- Seals a plastic cap to the metal housing of a robot joint, against steam and oil splashes (IP54).
- The housing's rim is a tube, 117 mm outside and 111 mm inside, cut off at 18° to square.
- The cap has a rebate over the rim, 117.2 mm across when seen along the tube's axis. Posts stop the cap with 2.05 mm between the rim and the rebate's floor.
- The cap is thin plastic, held by four M3 screws set well inside the rim. It must not bow.
- Nothing may stand into the room inside the rim, where a circuit board is lifted out.
- It is opened for service and closed again.
- 12,000 a year.

A tube cut at a slant has an elliptical rim, so this gasket is a flat elliptical ring: 123.2 × 117.2 mm outside and 116.7 × 111 mm inside. Its outer edge fits the cap's rebate and its inner edge follows the housing's bore, which keeps the way for the board clear.

The thickness is the real choice. Closed-cell foam 3 mm thick, held at 2.05 mm, is squeezed by about a third, enough to follow a painted rim. Solid rubber squeezed as far would push back with well over 1,000 N round this rim and bow the cap between its four screws. Foam needs only a small part of that, and it springs back when the cap is opened.

Flat, thin and of one thickness, it is cut from sheet with a steel-rule die.

CAD program (CadQuery, mm):

```python
"""Large gasket."""

import math
import cadquery as cq

GASKET_T = 3
GASKET_W = 3.1

barrel_r = 58.5
rim_slope = 18
rim_wall = 3
room_r = barrel_r - rim_wall


def tan(degrees):
    return math.tan(math.radians(degrees))


stretch = math.hypot(1, tan(rim_slope))
outside, inside = [(r * stretch, r) for r in (room_r + GASKET_W, room_r)]

result = cq.Workplane("XY").ellipse(*outside).ellipse(*inside).extrude(GASKET_T)
```
